- Holds the fixed end of a robot's ball screw and its motor in one line. 400 a year, clean, dry air.
- Datum: screw's mid-plane x = 0, bearing-side face y = 0, frame's underside z = 0. Screw axis at z = 39.
- Frame ledges at z = 27, from |x| = 32 to 49.5: M5 at x = ±42, y = 12 and 59; 4 mm dowels at x = ±41, y = 35.5. Floor at z = 6; cover from z = 79.
- Bearing pair 26 across, 16 long, with a 0.5 shim behind; a retainer with M3 on a 24 square.
- Motor flange at y = 71: 60 square, pilot 50 x 3, M5 on a 70 circle.
- Coupling, 26 across, from y = 29 to 57, tightened from above.
- Two M4 bumpers at x = ±24, z = 58.5.
- A sensor board on top: M3 at x = ±8, y = 9, z = 69.
- Four cover posts, M3, on the ledge side at x = ±46, y = 29 and 42.
- Thrust 540 N; bumper impact 20 J over 8 mm.

Bearing and motor must share one axis, so both seats are bored in one block. I extrude it in 6063-T6 as a square housing with an ear on each side, then mill the ears and bores. Both seats are held in a zone of 0.04 set from the ears and dowel holes.

The bearing seat is 26 across and 16.5 deep, for the pair and its shim. A 3 mm lip behind it takes the thrust toward the motor, and the retainer the thrust away from it. Past the lip the bore opens to 29, which clears the coupling by 1.5 mm all round. A window 24 wide in the top lets a key reach the coupling's screws.

The ears are 12 thick and rest on the ledges. An impact of 20 J over 8 mm means 2.5 kN on average. Friction under four M5 screws and two dowels in shear carry it. The housing stands 31.5 to each side above the ears, so a bumper has metal behind all of it. The posts screw into the ears.

The model, in CadQuery:

```python
"""X drive block."""

import math
import cadquery as cq

SIDES = (-1, 1)
PITCH = {3: 0.5, 4: 0.7, 5: 0.8}
CLEARANCE = {5: 5.5}
DOWEL = (4, 12)  # ISO 2338, where no other size is named
SHIM = 0.5  # DIN 988, picked at assembly so that the outer rings of a bearing pair are clamped
LEAD_IN = 0.5

# Heights count from the underside of the module's frame.
COVER_HALF = 52
SEAT = 27  # the rails lie on this
RAIL_X = 42
RAIL_WIDTH = 15
AXIS = 39  # height of the screw
EAR = (12, 5)  # thickness, screw

# AC servo motor 200 V 200 W
MOTOR_SIZE = 60
MOTOR_SHAFT = 30
MOTOR_PILOT = (50, 3)  # diameter, height
MOTOR_CIRCLE = 70
MOTOR_SCREW = 5

BUFFER = (15, 18, 4, 8)  # the large bumpers, two at each end: diameter, length, stud, its length
BUFFER_AT = (24, 19.5)  # beside and over the screw
FIXED_BEARING = (10, 26, 8)  # 7000, angular contact
DRIVE_VOID, DRIVE_ROOM = 21, 29
DRIVE_LIP = 3
EAR_DOWEL_IN = 1  # a drive block's dowels stand this far inside the rails' lines
DRIVE_WINDOW = (24, 20, 7)  # width, metal left at the bearing end, at the motor end
RETAINER = (34, 3, 24)  # square, thickness, hole spacing
MOTOR_TIP = 41  # from the drive block's face
BOARD_HOLES = 16
BOARD_AT = 9
COVER_SCREW_IN = 6
COVER_POST_IN = 6.5
POST_THREAD = 6

drive_length = MOTOR_TIP + MOTOR_SHAFT
drive_top = AXIS + MOTOR_SIZE / 2
ear_top = SEAT + EAR[0]


def corners(x, y):
    return [(s * x, t * y) for s in SIDES for t in SIDES]


def tap(part, face, d, depth, spots):
    """A thread stands at its major diameter, with the tap drill two pitches deeper."""
    return (
        part.copyWorkplane(face)
        .pushPoints(spots).hole(d, depth)
        .pushPoints(spots).hole(d - PITCH[d], depth + 2 * PITCH[d])
    )


# A square housing between the ledges, with an ear on each of them.
half, ear, upper = MOTOR_SIZE / 2, RAIL_X + RAIL_WIDTH / 2 - 0.2, BUFFER_AT[0] + BUFFER[0] / 2
right = [
    (half, AXIS - half), (half, SEAT + 1), (half + 2, SEAT + 1), (half + 2, SEAT),
    (ear, SEAT), (ear, ear_top), (upper, ear_top), (upper, drive_top),
]
part = (
    cq.Workplane("XZ")
    .polyline(right + [(-x, z) for x, z in reversed(right)]).close()
    .extrude(-drive_length)
)
part = part.edges("|Y and <Z").fillet(2)
part = part.edges("|Y").filter(lambda e: e.Center().z > ear_top - 1).fillet(1)

# The key reaches the coupling's screws through this
width, front, back = DRIVE_WINDOW
floor = AXIS + 7
window = (
    cq.Workplane("XY", origin=(0, (front + drive_length - back) / 2, floor))
    .box(width, drive_length - back - front, drive_top - floor, centered=(True, True, False))
    .edges("|Z").fillet(4.5)
)
part = part.cut(window)

bearing_face = cq.Workplane("XZ", origin=(0, 0, AXIS))
motor_face = cq.Workplane(cq.Plane(origin=(0, drive_length, AXIS), xDir=(1, 0, 0), normal=(0, 1, 0)))
ear_face = cq.Workplane("XY", origin=(0, drive_length / 2, ear_top))
seat_face = cq.Workplane(cq.Plane(origin=(0, drive_length / 2, SEAT), xDir=(1, 0, 0), normal=(0, 0, -1)))
top_face = cq.Workplane("XY", origin=(0, BOARD_AT, drive_top))

# bearing seat
bearings = 2 * FIXED_BEARING[2] + SHIM
part = (
    part.copyWorkplane(bearing_face)
    .pushPoints([(0, 0)]).hole(DRIVE_VOID)
    .pushPoints([(0, 0)]).cskHole(FIXED_BEARING[1], FIXED_BEARING[1] + 2 * LEAD_IN, 90, bearings)
)

# coupling room and motor pilot
part = (
    part.copyWorkplane(motor_face)
    .pushPoints([(0, 0)]).hole(DRIVE_ROOM, drive_length - bearings - DRIVE_LIP)
    .pushPoints([(0, 0)]).hole(MOTOR_PILOT[0], MOTOR_PILOT[1] + 1)
)
part = part.faces(">Y").edges(cq.selectors.RadiusNthSelector(-1)).chamfer(LEAD_IN)

# retainer, bumpers and motor
part = tap(part, bearing_face, 3, 8, corners(RETAINER[2] / 2, RETAINER[2] / 2))
part = tap(part, bearing_face, BUFFER[2], BUFFER[3] + 1.2, [(s * BUFFER_AT[0], BUFFER_AT[1]) for s in SIDES])
motor_at = MOTOR_CIRCLE / 2 * math.cos(math.radians(45))
part = tap(part, motor_face, MOTOR_SCREW, 2 * MOTOR_SCREW + 0.5, corners(motor_at, motor_at))

# ears
part = (
    part.copyWorkplane(ear_face)
    .pushPoints(corners(RAIL_X, drive_length / 2 - 12))
    .hole(CLEARANCE[EAR[1]], EAR[0])
)

# dowels
part = (
    part.copyWorkplane(seat_face)
    .pushPoints([(s * (RAIL_X - EAR_DOWEL_IN), 0) for s in SIDES])
    .cskHole(DOWEL[0], DOWEL[0] + 2 * LEAD_IN, 90, EAR[0])
)

# board and cover posts
part = tap(part, top_face, 3, 7, [(s * BOARD_HOLES / 2, 0) for s in SIDES])
part = tap(part, ear_face, 3, POST_THREAD + 1, corners(COVER_HALF - COVER_SCREW_IN, COVER_POST_IN))

result = part
```
